When a sheet pallet rolls home, an inductive switch, M18 x 1 with 56 mm of thread, must see a steel flag on it. The switch lies parallel to a fixed steel plate, its axis 25 mm in front of the plate's face, and looks sideways at the flag 4 away. It needs a holder on that plate. If a pallet overruns, its end comes to within 50 of the plate, while the flag passes through a window in it. The holder must stay clear of both and let the switch be set along its axis. There are two decks, so 240 holders a year, in a dusty, shaken place.

The 50 mm left by an overrunning pallet fixes the reach. The bracket stands 46 out from the plate, so a pallet still misses it by 4.

It is a small upright eye, 46 x 44, laser-cut from 6 mm S235, welded by its straight edge and painted. The outer corners are rounded to 8.

The hole is tapped M18 x 1, 25 from the welded edge. Six millimetres gives the fine thread six turns, so the switch is set by turning it, and a single thin nut locks it against shaking. From the hole to the outer edge 12 mm of metal remains. The eye can grip anywhere along the switch's thread, so it is welded well behind the sensing face and out of the flag's path.

The model, in build123d:

```python
"""Sensor bracket. Holds a pallet's switch beside the flag, out of the pallet's way.

The origin is on the switch's axis; the fixed plate's face is y = -25, and z is up."""

from build123d import *

BRACKET_REACH = 25
RIGHT = (1, 0, 0)
CUT = Mode.SUBTRACT


def facing(point, way):
    """The place at point whose +z looks along way."""
    return Location(Plane(point, z_dir=way))


def rods(d, points, way, length, mode=Mode.ADD):
    if points:
        with Locations(*[facing(p, way) for p in points]):
            Cylinder(d / 2, length, align=(Align.CENTER, Align.CENTER, Align.MIN), mode=mode)


def holes(d, points, way, depth):
    rods(d, points, way, depth, CUT)


def outline(corners, radii=0):
    """A sketch through corners, rounded by one radius or by one a corner."""
    radii = radii if isinstance(radii, (list, tuple)) else [radii] * len(corners)
    with BuildSketch() as sketch:
        with BuildLine():
            Polyline(*corners, close=True)
        make_face()
        for corner, r in zip(corners, radii):
            if r:
                fillet(sketch.vertices().sort_by_distance((*corner, 0))[0], r)
    return sketch.sketch


def plate_across_x(corners, t, radii=0):
    """A flat piece through the corners (y, z), from x = 0 to t."""
    with BuildPart() as plate:
        with BuildSketch(Plane.YZ):
            add(outline(corners, radii))
        extrude(amount=t)
    return plate.part


t = 6
hole = 18

with BuildPart() as eye:
    add(plate_across_x([(-BRACKET_REACH, -22), (21, -22), (21, 22), (-BRACKET_REACH, 22)], t, [0, 8, 8, 0]))
    holes(hole, [(0, 0, 0)], RIGHT, t)

result = eye.part
```
